Design the bearing bush for the pivot of a digging arm. Two are fitted to each machine, 400 a year.

- It sits in a steel eye, 20 mm thick, with an 86 mm bore.
- A cast-iron journal of 75.9 mm turns in it, through 50 degrees at most and slowly.
- The journal's shoulder, 88 mm across, faces the eye's inner side at a distance of 4 mm. About 1 mm of that should stay as side play.
- Radial load is up to 13.3 kN. The arm also pushes sideways when the machine steers, with about 2 kN.
- A grease nipple's hole enters the eye's bore at mid thickness.
- Soil and water are always near, and greasing will sometimes be forgotten.

Slow swinging under load, with grit and scarce grease, suits bronze on iron. The bush is turned from cast phosphor-bronze tube, which wastes little metal on so large a bore.

Pressure is 13,300 N / (76 × 20 mm) = 8.8 MPa, modest for bronze. The body is 86.08 mm, a press fit in the eye. Pressing closes the bore by about 0.07 mm, so it is turned to 76.1 mm and leaves some 0.13 mm for grease round the journal.

Side load goes to a flange 3 mm thick, which leaves the 1 mm of play. At 98 mm across it covers the whole shoulder and overlaps the eye by 6 mm all round, so it cannot be pushed through. Under 2 kN it bears with about 1.5 MPa, on the ring between the bore's chamfer and the shoulder's edge.

A 4 mm cross hole, halfway along the body without its flange, meets the nipple's hole.

CAD program (FreeCAD, mm):

```python
"""Pivot bush."""

import FreeCAD as App
import Part
from FreeCAD import Vector

TIGHT = 0.04  # press fit in the eye, on the radius
LEAD_IN = 0.8
HOUSING_D = 76
BUSH_D = 86
BUSH_FLANGE_D = 98
BUSH_FLANGE_T = 3
EYE_T = 20
BUSH_BORE = HOUSING_D + 0.1  # it closes by 0.07 in the eye
GREASE_D = 4


def steps(start, rows, lead=LEAD_IN):
    """The outline (r, z) of a row of (diameter, z where it ends), chamfered at both ends; a bore has a negative lead."""
    points, z = [], start
    for d, end in rows:
        points += [(d / 2, z), (d / 2, end)]
        z = end
    (r0, z0), (r1, z1) = points[0], points[-1]
    first = [(r0 - lead, z0), (r0, z0 + abs(lead))]
    last = [(r1, z1 - abs(lead)), (r1 - lead, z1)]
    return first + points[1:-1] + last


def spindle(start, rows, bore, lead=LEAD_IN):
    """The half section of a stepped round piece; bore is one diameter."""
    outline = steps(start, rows, lead) + steps(start, [(bore, rows[-1][1])], -lead)[::-1]
    points = [Vector(r, 0, z) for r, z in outline]
    return Part.Face(Part.makePolygon(points + points[:1]))


section = spindle(-BUSH_FLANGE_T, [(BUSH_FLANGE_D, 0), (BUSH_D + 2 * TIGHT, EYE_T)], BUSH_BORE)
bush = section.revolve(Vector(0, 0, 0), Vector(0, 0, 1), 360)
bush = bush.cut(Part.makeCylinder(GREASE_D / 2, BUSH_D, Vector(0, 0, EYE_T / 2), Vector(1, 0, 0)))

result = bush
Part.show(result)
```
